800,000 of these a year, four to each toy quadcopter: the small feet it lands on, indoors, on wood and carpet.

Measure from the underside of the motor pod's floor, on the motor's axis. The floor is 1.0 mm thick and has a 2.2 mm hole through it, slightly countersunk from below. A round socket, 3.6 mm inside, surrounds the hole and reaches 1.1 mm down. The motor's end is 2.8 mm above the datum, and nothing may touch it. Its two leads, 0.6 mm thick, come down 1.1 mm to one side of the axis, turn outward in a 1.9 mm bend and lie on the floor from 3.0 mm out.

The socket's rim must stay at least 1.5 mm off the ground at rest. In a hard landing one foot may take the whole 20 N. The feet are pushed in by hand from below, without glue, and should not mark furniture or drop out in flight.

Soft landing, no marks and a push fit without glue all point to rubber. I choose silicone, compression moulded, because it is soft enough for a barb to squeeze through the hole and to strip out of its mould.

The body fills the 3.6 mm socket and tapers to 3.4 mm at the ground. It is 2.8 mm tall, so 1.7 mm stands below the socket's rim. At 20 N the pressure in the socket is about 20 / 10.2 mm² = 2 MPa, and more at the rounded end. Silicone bulges at that, and the socket's wall holds the upper part in place.

A 2.2 mm neck passes the floor, and a 3.2 mm barb sits behind it with 0.5 mm of overlap all round. The barb's end tapers to 1.6 mm to find the hole. It rises 1.1 mm above the floor and stays 0.7 mm short of the motor. The leads' bend is only about 0.1 mm from the barb's edge, so the barb must not grow. The lower edge is rounded by 0.8 mm so that it slides over carpet.

CAD program (FreeCAD, mm):

```python
"""Foot, upright. z = 0 is the ground; the brief's datum, the underside of the pod's floor, is at z = POD_Z."""

import FreeCAD as App
import Part
from FreeCAD import Vector

WALL = 1.0
POD_Z = 2.8
FOOT_D, FOOT_TOP_D = 3.4, 3.6
FOOT_NECK_D, FOOT_BARB_D, FOOT_SOCKET_H, POD_FLOOR = 2.2, 3.2, 1.1, POD_Z + WALL  # the foot stands in a socket under the pod

profile = Part.makePolygon([
    Vector(0, 0, 0),
    Vector(FOOT_D / 2, 0, 0),
    Vector(FOOT_TOP_D / 2, 0, POD_Z - FOOT_SOCKET_H),
    Vector(FOOT_TOP_D / 2, 0, POD_Z),
    Vector(FOOT_NECK_D / 2, 0, POD_Z),
    Vector(FOOT_NECK_D / 2, 0, POD_FLOOR),
    Vector(FOOT_BARB_D / 2, 0, POD_FLOOR),
    Vector(FOOT_BARB_D / 2, 0, POD_FLOOR + 0.4),
    Vector(FOOT_NECK_D / 2 - 0.3, 0, POD_FLOOR + 1.1),
    Vector(0, 0, POD_FLOOR + 1.1),
    Vector(0, 0, 0),
])  # neck and barb
foot = Part.Face(profile).revolve(Vector(0, 0, 0), Vector(0, 0, 1), 360)

bottom_edges = [e for e in foot.Edges
                if not e.Degenerated and isinstance(e.Curve, Part.Circle) and abs(e.CenterOfMass.z) < 0.01]
foot = foot.makeFillet(0.8, bottom_edges)

result = foot
Part.show(result)
```
